This crank links two tie rods at a robot's elbow and keeps the tool level. Datum: its pivot; x forward, y up, z outward from the robot's centre plane.

It turns on two bearings, 47 outside, filling z 134 to 167 with their spacer. A cover with a 5 mm spigot closes them, held by four M3 on 57. A flange on the robot's arm lies below z 130; its four screw heads stand up to z 136, 39 to 49 mm from the pivot, and swing round it with the arm. The rear rod's pin is at (-175, 88), the upper rod's at (124, 100). The pins are 16 mm; the rods' eyes are centred at z 137 and 107, and each needs 15 mm from its centre to the crank.

The upper rod pulls with 470 N, and any give tilts the tool. A 32 mm buffer, at z 121 to 137, must be stopped when its centre reaches (55.6, 92.6) moving toward -x, with 4.1 kN, or 7 kN in a crash. 300 a year.

Three bores at different depths, joined by a light frame, suit a casting: A356, sand cast and heat treated, with the bores cut in one set-up so that they stay parallel.

Hub and pin bosses form a triangle of oval bars. Two arms alone would bend; the third bar, from pin to pin, closes the frame. The upper rod pulls 65 mm inside the outer face, so its boss is 50 mm long and the bars that meet it reach about 22 and 17 mm inward from the parting, against 8 to 9 outward. That depth resists the twist that would tilt the tool.

A rib behind the long bar ends in a lug milled at x 39.6, one buffer radius from the stop position, so a crash load goes straight into the frame. A web fills the sharp corner at the rear pin. The bearing bore is 46.98 for a press fit and ends on a shoulder of 41 bore. The outer faces share one plane at z 172, so one cut finishes them.

The part in CadQuery (millimetres):

```python
"""Bell crank."""

from math import cos, radians, sin, tan
import cadquery as cq

PITCH = {3: 0.5, 4: 0.7, 5: 0.8, 6: 1, 8: 1.25, 10: 1.5, 12: 1.75, 14: 2, 16: 2}
TAP_DRILL = {3: 2.5, 4: 3.3, 5: 4.2, 6: 5, 8: 6.8, 10: 8.5, 12: 10.2, 14: 12, 16: 14}
LEAD_IN = 0.5
TIGHT = 0.02
STOCK = 2.5
DRAFT = 1.5


def polar(r, angle, centre=(0, 0)):
    return centre[0] + r * cos(radians(angle)), centre[1] + r * sin(radians(angle))


def ring(d, count, start=0, centre=(0, 0)):
    return [polar(d / 2, start + 360 * k / count, centre) for k in range(count)]


SHOULDER_X = 175
REAR_PIN, FRONT_PIN = (-SHOULDER_X, 88), (124, 100)  # the short sides of the two parallelograms
REAR_ROD_Z, UPPER_ROD_Z = 137, 107
FORE_TOP = 30
BUFFER_D = 32
RISE_STOP, RISE_LIMIT = (108, 28), FORE_TOP + 1
POST_FACE = 122
CRANK_BEARING = (25, 47, 12)
CRANK_BEARING_Z = 134
CRANK_HUB_R, CRANK_BACK, CRANK_MID, CRANK_FACE, CRANK_BOSS_R = 35, 131, 161, 172, 19
REAR_SPOKE, FRONT_SPOKE = ((14, 10.5, 10.5), (10, 9.5, 9.5)), ((14, 10.5, 25), (11, 10.5, 25))
CRANK_BAR, CRANK_WEB = ((9, 8.5, 8.5), (9, 9.5, 20)), (85, 8)
CRANK_RIB = [(CRANK_MID, 10, 292, 8.6), (142, 75, 290, 8), (140, 90, 218, 7.9), (121, 191, 217.3, 7.4)]
RISE_LUG_FACE = polar(RISE_STOP[0], RISE_STOP[1] + RISE_LIMIT)[0] - BUFFER_D / 2
CRANK_CAP_BOLTS = ring(57, 4, 20)
CRANK_TAP_D, CRANK_TAP_DEPTH = 3, 7
BALL_W = 21
PIN_D = 16
EYE_SPACER = REAR_ROD_Z - BALL_W / 2 - POST_FACE
CRANK_BOSSES = [(*pin, z + BALL_W / 2 + EYE_SPACER) for pin, z in ((REAR_PIN, REAR_ROD_Z), (FRONT_PIN, UPPER_ROD_Z))]  # their inner faces


def turned(at, *points):
    """A round piece from its half section (radius, z)."""
    return cq.Workplane("XZ").polyline(points).close().revolve(360, (0, 0), (0, 1)).translate(at)


def block(x0, x1, y0, y1, z0, z1):
    return cq.Workplane("XY").box(x1 - x0, y1 - y0, z1 - z0, centered=False).translate((x0, y0, z0))


def spot_face(at, d, height=10):
    return cq.Workplane("XY", origin=at).circle(d / 2).extrude(-height)


def boss(x, y, r, back):
    """A round boss, drafted both ways from the parting."""
    top, bottom = CRANK_FACE + STOCK - CRANK_MID, back - STOCK - CRANK_MID
    slope = tan(radians(DRAFT))
    return turned(
        (x, y, CRANK_MID),
        (0, bottom),
        (r + bottom * slope, bottom),
        (r, 0),
        (r - top * slope, top),
        (0, top),
    )


def spoke(start, end, root, tip):
    """An oval bar, in two halves that meet on the parting."""
    way = end - start
    halves = []
    for side in (1, -1):
        sections = []
        for at, (width, outer, inner) in ((start, root), (end, tip)):
            height = outer if side > 0 else inner
            centre = at - cq.Vector(0, 0, height * sin(radians(8)) * side)
            arc = cq.Edge.makeEllipse(width, height, centre, way, cq.Vector(0, 0, side).cross(way), 8, 172)
            sections.append(cq.Wire.assembleEdges([arc, cq.Edge.makeLine(arc.endPoint(), arc.startPoint())]))
        halves.append(cq.Workplane(obj=cq.Solid.makeLoft(sections)))
    return halves[0].union(halves[1])


def rib_section(z, start, end, half):
    section = cq.Sketch().push([((start + end) / 2, 0)]).rect(end - start, 2 * half).reset().vertices().fillet(3)
    return section.moved(cq.Location(cq.Vector(0, 0, z)))


# The casting
crank = boss(0, 0, CRANK_HUB_R, CRANK_BACK)
for x, y, z in CRANK_BOSSES:
    crank = crank.union(boss(x, y, CRANK_BOSS_R, z))

hub, rear, front = (cq.Vector(*p, CRANK_MID) for p in ((0, 0), REAR_PIN, FRONT_PIN))
for pin, ends in ((rear, REAR_SPOKE), (front, FRONT_SPOKE)):
    crank = crank.union(spoke(hub + (pin - hub).normalized() * 20, pin, *ends))
crank = crank.union(spoke(rear, front, *CRANK_BAR))

along = cq.Plane(origin=(*REAR_PIN, 0), xDir=front - rear, normal=(0, 0, 1))
rib = cq.Workplane(along).placeSketch(*[rib_section(*s) for s in CRANK_RIB]).loft(ruled=True)
crank = crank.union(rib)

# A web fills the sharp corner at the rear pin
on_bar, on_spoke = ((rear + (p - rear).normalized() * CRANK_WEB[0]).toTuple()[:2] for p in (front, hub))
web = (
    cq.Workplane("XY", origin=(0, 0, CRANK_MID))
    .moveTo(*on_bar)
    .lineTo(*REAR_PIN)
    .lineTo(*on_spoke)
    .radiusArc(on_bar, 26)
    .close()
    .extrude(CRANK_WEB[1] / 2, taper=5)
)
crank = crank.union(web).union(web.mirror("XY", (0, 0, CRANK_MID)))

# Machined faces
crank = crank.cut(block(-210, 160, -50, 130, CRANK_FACE, CRANK_FACE + 5))
crank = crank.cut(spot_face((0, 0, CRANK_BACK), 2 * CRANK_HUB_R + 6))
for at in CRANK_BOSSES:
    crank = crank.cut(spot_face(at, 2 * CRANK_BOSS_R + 4))
crank = crank.cut(block(RISE_LUG_FACE, RISE_LUG_FACE + 18, 80, 115, 110, CRANK_RIB[2][0]))

# The bearing bore, with a lead-in
bearing_r = (CRANK_BEARING[1] - TIGHT) / 2
crank = crank.cut(
    turned(
        (0, 0, CRANK_FACE),
        (0, 0),
        (bearing_r + LEAD_IN, 0),
        (bearing_r, -LEAD_IN),
        (bearing_r, CRANK_BEARING_Z - CRANK_FACE),
        (41 / 2, CRANK_BEARING_Z - CRANK_FACE),
        (41 / 2, CRANK_BACK - CRANK_FACE),
        (0, CRANK_BACK - CRANK_FACE),
    )
)

# Pin holes
for x, y, z in CRANK_BOSSES:
    crank = crank.cut(cq.Workplane("XY", origin=(x, y, CRANK_FACE)).circle(PIN_D / 2).extrude(z - CRANK_FACE))

# Blind threads need room under the tool
pilot = TAP_DRILL[CRANK_TAP_D] / 2
deep = CRANK_TAP_DEPTH + 3 * PITCH[CRANK_TAP_D]
for x, y in CRANK_CAP_BOLTS:
    crank = crank.cut(
        turned(
            (x, y, CRANK_FACE),
            (0, 0),
            (CRANK_TAP_D / 2, 0),
            (CRANK_TAP_D / 2, -CRANK_TAP_DEPTH),
            (pilot, -CRANK_TAP_DEPTH),
            (pilot, -deep),
            (0, -deep - 0.6 * pilot),
        )
    )

result = crank
```
